Please design the arm that carries an exoskeleton's hip drive from its pelvic beam and lets it swing with the wearer.

Datum: the upright pivot axis at mid-height; x outboard, y back, z up, in mm. The beam's fork is 32 high inside and has a 12 pin. Two bronze bushes, 14 outside with 18 × 1 flanges, go into your part. The swing is ±20°, ended by a fixed 6 mm upright dowel 14 inboard of the axis.

The drive's mount bolts against a face at x 104 that looks inboard. It has four M5 at y −84 and −64, z ±9, and two 8 mm dowels at y −85 and −63, z 0. The drive passes up to 217 Nm about the x direction.

Keep clear of the motor, a 96 mm cylinder about y 50 from x 92 to 141, and of the reducer, 107 mm about y −150, outboard of x 104.

One for each side, 40 a year.

The arm has to run outboard from the pivot and then turn forward, between the motor behind and the reducer in front. I mill that bend in plan from 7075-T6 plate, so the full height stays available against the drive's torque.

The eye is 29.8 mm high. With two 1 mm flanges it leaves 0.2 mm of play in the 32 mm fork. A notch in the eye's rim sweeps past the fixed dowel, and its ends stop the swing at ±20°.

From the eye a stem 24 mm wide curves into a lug 18 mm thick. At the section through the screw and dowel holes, 217 Nm gives about 120 MPa, well within 7075. Large radii join stem and lug. The lug ends at y −92, 4.5 mm short of the reducer.

The M5 threads are blind and 13.5 mm deep. The dowel holes are held to 0.02 mm in position, because the mount slides over both dowels. The arm is symmetrical about its mid-height, so the same piece turned over fits the other side.

The part in build123d (millimetres):

```python
"""Pelvic arm."""

import math
from collections import namedtuple
from build123d import *

OUT, IN, BACK, FRONT, UP, DOWN = (1, 0, 0), (-1, 0, 0), (0, 1, 0), (0, -1, 0), (0, 0, 1), (0, 0, -1)
ORIGIN = (0, 0, 0)
SEAT = 0.01
LEAD = 0.5
PITCH = {3: 0.5, 4: 0.7, 5: 0.8, 6: 1, 8: 1.25}
DRILL_POINT = 140
RANGE = {"shoulder flexion": (-15, 135), "shoulder abduction": (-20, 100), "elbow swing": (-30, 30), "arm rotation": (-30, 90),
         "elbow flexion": (0, 118), "forearm roll": (-30, 30), "hip rotation": (-20, 20), "hip flexion": (-15, 125),
         "hip abduction": (-10, 25), "knee": (0, 120), "ankle roll": (-5, 5), "ankle pitch": (-20, 20)}
Pivot = namedtuple("Pivot", "pin bush_d bush_l flange_d tongue gap fork stop_r dowel_l")
WIDE = Pivot(12, 14, 11, 18, 29.8, 32, 52, 12, 50)
EYE_R = 16
RIM_STOP_D = 6
RIM_STOP_R = 14
NOTCH_W = 6.6
INDEX_ANGLE = 120
MOUNT_T = 8
LUG_DOWEL_D = 8
LUG_DOWEL_SPREAD = (-11, 11)
LUG_REACH = 12
LUG_MID = 76
LUG_PITCH = (20, 18)
FRAME_Y = 140
HIP_X = 214
HIP_Y = -10
HIP_PIVOT_X = 110
PELVIC_ARM = [(0, -12), (69, -12, 35), (104, -45, 20), (104, -92), (122, -92, 4), (122, -36, 40), (76, 12, 55), (0, 12)]
ABDUCTION_STOP_AT = 35


def polar(r, angle):
    return r * math.cos(math.radians(angle)), r * math.sin(math.radians(angle))


def grid(size, centre=(0, 0)):
    """The four corners of a hole pattern."""
    return [(centre[0] + i * size[0] / 2, centre[1] + k * size[1] / 2) for i in (-1, 1) for k in (-1, 1)]


def at_x(x, points):
    return [(x, p[0], p[1]) for p in points]


def outline(corners):
    """A face through corners (u, v) or (u, v, radius)."""
    points, ends = [Vector(*c[:2]) for c in corners], []
    for k, corner in enumerate(corners):
        p = points[k]
        if len(corner) < 3 or not corner[2]:
            ends.append((p, None, p))
            continue
        a, b = (points[k - 1] - p).normalized(), (points[(k + 1) % len(points)] - p).normalized()
        half = math.acos(a.dot(b)) / 2
        reach = corner[2] / math.tan(half)
        ends.append((p + a * reach, p + (a + b).normalized() * corner[2] * (1 / math.sin(half) - 1), p + b * reach))
    edges = []
    for (start, middle, end), following in zip(ends, ends[1:] + ends[:1]):
        if middle is not None:
            edges.append(Edge.make_three_point_arc(start, middle, end))
        if (following[0] - end).length > 1e-6:
            edges.append(Edge.make_line(end, following[0]))
    face = Face(Wire(edges))
    return face if face.normal_at().Z > 0 else -face


def arc_strip(radius, width, start, end, round_ends=False):
    """A curved strip or slot between two angles."""
    arcs = [Edge.make_three_point_arc(*(polar(r, a) for a in (start, (start + end) / 2, end))) for r in (radius - width / 2, radius + width / 2)]
    for angle, way in ((start, -90), (end, 90)):
        inner, outer = polar(radius - width / 2, angle), polar(radius + width / 2, angle)
        tip = Vector(polar(radius, angle)) + Vector(polar(width / 2, angle + way))
        arcs.append(Edge.make_three_point_arc(inner, tip, outer) if round_ends else Edge.make_line(inner, outer))
    face = Face(Wire(arcs))
    return face if face.normal_at().Z > 0 else -face


def contour(profile):
    """The (radius, z) points of a turned profile, whose corners are (diameter, z) or (diameter, z, chamfer)."""
    points, out = [Vector(c[0] / 2, c[1]) for c in profile], []
    for k, (corner, p) in enumerate(zip(profile, points)):
        near = (points[k - 1], points[(k + 1) % len(points)])
        out += [p + (q - p).normalized() * corner[2] for q in near] if len(corner) > 2 and corner[2] else [p]
    return [(p.X, p.Y) for p in out]


def turned(profile):
    """The half section to revolve about z."""
    return Plane.XZ * outline(contour(profile))


def facing(point, out):
    """A place whose z points along out."""
    return Location(Plane(point, z_dir=out))


def sink(points, out, profile):
    """Cuts a hole of this profile at each point of the face that looks along out."""
    tool = Solid.revolve(turned(profile), 360, Axis.Z)
    add([facing(p, out) * tool for p in points], mode=Mode.SUBTRACT)


def drill_tip(d, depth):
    return [(d, -depth), (0, -depth - d / 2 / math.tan(math.radians(DRILL_POINT / 2)))]


def drilled(points, out, d, depth):
    sink(points, out, [(0, 0), (d, 0), (d, -depth), (0, -depth)])


def tapped(points, out, size, depth):
    """Blind threads, drilled two pitches deeper."""
    core = size - PITCH[size]
    sink(points, out, [(0, 0), (size, 0), (size, -depth), (core, -depth), *drill_tip(core, depth + 2 * PITCH[size])])


def seat(points, out, d, depth, far_lead=False):
    """Reamed or bored seats with a lead-in."""
    far = [(d, LEAD - depth), (d + 2 * LEAD, -depth)] if far_lead else [(d, -depth)]
    sink(points, out, [(0, 0), (d + 2 * LEAD, 0), (d, -LEAD), *far, (0, -depth)])


def eye(plane, pivot):
    """A tongue's seat for two bushes."""
    seat([plane.offset(pivot.tongue / 2).origin], plane.z_dir, pivot.bush_d, pivot.tongue, far_lead=True)


def rim_notch(plane, pivot, sweep):
    """The notch that a fork's through dowel sweeps in the tongue's rim."""
    spare = math.degrees((NOTCH_W - RIM_STOP_D) / 2 / RIM_STOP_R)
    extrude(plane * arc_strip(RIM_STOP_R, NOTCH_W, sweep[0] + spare, sweep[1] - spare, True), pivot.tongue / 2, both=True, mode=Mode.SUBTRACT)


def against(joint):
    """What a fixed dowel sweeps on the link that moves."""
    return -RANGE[joint][1], -RANGE[joint][0]


def on_circle(sketch, radius, centre=(0, 0)):
    """The corners where straight edges run into a boss."""
    ends = [v for e in sketch.edges().filter_by(GeomType.LINE) for v in e.vertices()]
    return [v for v in ends if abs(math.dist((v.X, v.Y), centre) - radius) < 1e-4]


HINGE = {"shoulder abduction": Plane(ORIGIN, DOWN, FRONT), "elbow swing": Plane(ORIGIN, UP, FRONT),
         "arm rotation": Plane(ORIGIN, polar(-1, INDEX_ANGLE), DOWN), "forearm roll": Plane(ORIGIN, BACK, UP),
         "hip rotation": Plane(ORIGIN, IN, UP), "hip abduction": Plane(ORIGIN, Vector(UP).rotate(Axis.Y, -ABDUCTION_STOP_AT), FRONT),
         "ankle roll": Plane(ORIGIN, IN, FRONT), "ankle pitch": Plane(ORIGIN, UP, OUT)}

with BuildPart() as part:
    with BuildSketch() as plan:
        Circle(EYE_R)
        add(outline(PELVIC_ARM))
        fillet(on_circle(plan, EYE_R), 10)
    extrude(amount=WIDE.tongue / 2, both=True)
    eye(HINGE["hip rotation"], WIDE)
    rim_notch(HINGE["hip rotation"], WIDE, against("hip rotation"))
    tapped(at_x(HIP_X - HIP_PIVOT_X, grid(LUG_PITCH, (HIP_Y + LUG_MID - FRAME_Y, 0))), IN, 5, 13.5)
    drilled([(HIP_X - HIP_PIVOT_X, HIP_Y + LUG_MID - FRAME_Y + y, 0) for y in LUG_DOWEL_SPREAD], IN, LUG_DOWEL_D - SEAT, LUG_REACH + MOUNT_T)

result = part.part
```
